A wheeled theatre stand needs one shell over its four-armed floor frame, 200 a year. Measured from the floor and the stand's centre, four M5 posts on a 280 mm circle, in line with the arms, end at 208 mm, as do four rubber buffers per arm, 250 and 360 mm out and 36 mm to each side; a rubber horseshoe of 78.3 mm outside radius lies round each arm's end, about a point 350 mm out, from 174.5 to 184.5 mm high; castors pivot 345 mm out and sweep a radius of 101 mm, up to 130 mm high; a turning hub 160 mm across starts at 222 mm and spreads out at 246 mm. Between two arms a foot lever 44 mm wide works from 36 to 110 mm high where it passes the shell, and bumpers of 112.1 mm inside radius wrap the arm ends about points 350 mm out, each held by two M4 screws 305 mm out and 42 mm high. People step on the shell, door frames knock it, and it is mopped with disinfectant.

The shell is 924 mm across, and 200 a year don't fill an injection tool of that size. I vacuum form it from ABS with a 3 mm wall and trim it on a router. Forming wants leaning walls and round edges, so the lower sides have 2 degrees of draft, the walls of the upper deck and the collar 10, and the top edges radii of 11 to 20 mm.

Each lobe has a radius of 112 mm about a point 350 mm out. That seats the bumper and leaves about 7 mm round the castor's sweep. The upper deck's underside lies at 208 mm, on posts and buffers, so a foot's weight goes into the frame. The deck's side wall has an inside radius of 78.3 mm at half the horseshoe's height, so it bears on that rubber and a knock goes into the frame too.

A collar rises to 238 mm, 8 mm under the spreading hub, and its 170 mm hole leaves 5 mm round the hub. The pedal's notch is 60 mm wide, open at the rim and 119 mm high at its top. Four 5.5 mm holes take the post screws, and eight of 4.5 mm the bumpers'.

The model, in FreeCAD:

```python
"""Base cover."""

import math
import FreeCAD as App
import Part
from FreeCAD import Vector

FORMED = 3  # wall of the formed covers
PZ = Vector(0, 0, 1)
NZ = Vector(0, 0, -1)


def polar(r, angle):
    return r * math.cos(math.radians(angle)), r * math.sin(math.radians(angle))


def circle_of(d, count, start=0):
    return [polar(d / 2, start + 360 * k / count) for k in range(count)]


CLEAR = {4: 4.5, 5: 5.5}

LOBE_X = 350
LOBE_R = 112
HOLLOW_R = 35
BASE_RIM, BASE_TIER, BASE_TOP, BASE_COLLAR = 25, 178, 211, 238
BASE_POSTS = circle_of(280, 4)
LOBES = [App.Rotation(PZ, 90 * k) for k in range(4)]
BUMPER_SCREW = (-45, 42)
TO_PEDAL = -135


def cross(inset, z):
    """Four lobes with hollows between them, drawn in by inset."""
    r = LOBE_R - inset
    c = LOBE_R + HOLLOW_R
    m = c - (HOLLOW_R + inset) * math.sqrt(0.5)
    edges = []
    for lobe in LOBES:
        p = [lobe.multVec(Vector(x, y, z)) for x, y in (
            (LOBE_X, -r), (LOBE_X + r, 0), (LOBE_X, r),
            (c, r), (m, m), (r, c), (r, LOBE_X))]
        edges += [
            Part.Arc(p[0], p[1], p[2]).toShape(),
            Part.LineSegment(p[2], p[3]).toShape(),
            Part.Arc(p[3], p[4], p[5]).toShape(),
            Part.LineSegment(p[5], p[6]).toShape(),
        ]
    return Part.Wire(edges)


def round_top(shape, z, r):
    return shape.makeFillet(r, [e for e in shape.Edges if abs(e.CenterOfMass.z - z) < 0.01])


def cross_prism(inset, z0, z1, draft, edge):
    """The cross at z0, drawn to z1; it narrows by the draft, and its far edge is rounded."""
    far = inset + (z1 - z0) * math.tan(math.radians(draft))
    return round_top(Part.makeLoft([cross(inset, z0), cross(far, z1)], True, True), z1, edge)


def disc_prism(r, z0, z1, draft, edge):
    far = r - (z1 - z0) * math.tan(math.radians(draft))
    return round_top(Part.makeCone(r, far, z1 - z0, Vector(0, 0, z0)), z1, edge)


def base_cover_form(inset=0, below=0):
    tier = cross_prism(inset - below * math.tan(math.radians(2)), BASE_RIM - below, BASE_TIER - inset, 2, 20 - inset)
    top = cross_prism(29 + inset, BASE_TIER - 8, BASE_TOP - inset, 10, 18 - inset)
    collar = disc_prism(104 - inset, BASE_TOP - 8, BASE_COLLAR - inset, 10, 11 - inset)
    form = tier.fuse(top).removeSplitter().fuse(collar).removeSplitter()
    if not inset:
        for z, r in ((BASE_TIER, 4.3), (BASE_TOP, 3.5)):
            flat = [f for f in form.Faces if isinstance(f.Surface, Part.Plane) and abs(f.CenterOfMass.z - z) < 0.1][0]
            inner = min(flat.Wires, key=lambda w: w.BoundBox.XLength)
            form = form.makeFillet(r, inner.Edges)
    return form


BASE_COVER_CUTS = [Part.makeCylinder(85, 6, Vector(0, 0, BASE_COLLAR + 1), NZ)]
BASE_COVER_CUTS += [Part.makeCylinder(CLEAR[5] / 2, 5, Vector(x, y, BASE_TOP), NZ) for x, y in BASE_POSTS]

PEDAL_NOTCH = Part.makeBox(65, 60, 95, Vector(150, -30, 119 - 95))
PEDAL_NOTCH.rotate(Vector(0, 0, 0), PZ, TO_PEDAL)

BUMPER_HOLES = []
for lobe in LOBES:
    for side in (1, -1):
        at = lobe.multVec(Vector(LOBE_X + BUMPER_SCREW[0], side * LOBE_R, BUMPER_SCREW[1]))
        way = lobe.multVec(Vector(0, -side, 0))
        BUMPER_HOLES.append(Part.makeCylinder(CLEAR[4] / 2, 6, at, way))

part = base_cover_form().cut(base_cover_form(FORMED, 5))
for cutter in BASE_COVER_CUTS + [PEDAL_NOTCH] + BUMPER_HOLES:
    part = part.cut(cutter)

result = part
Part.show(result)
```
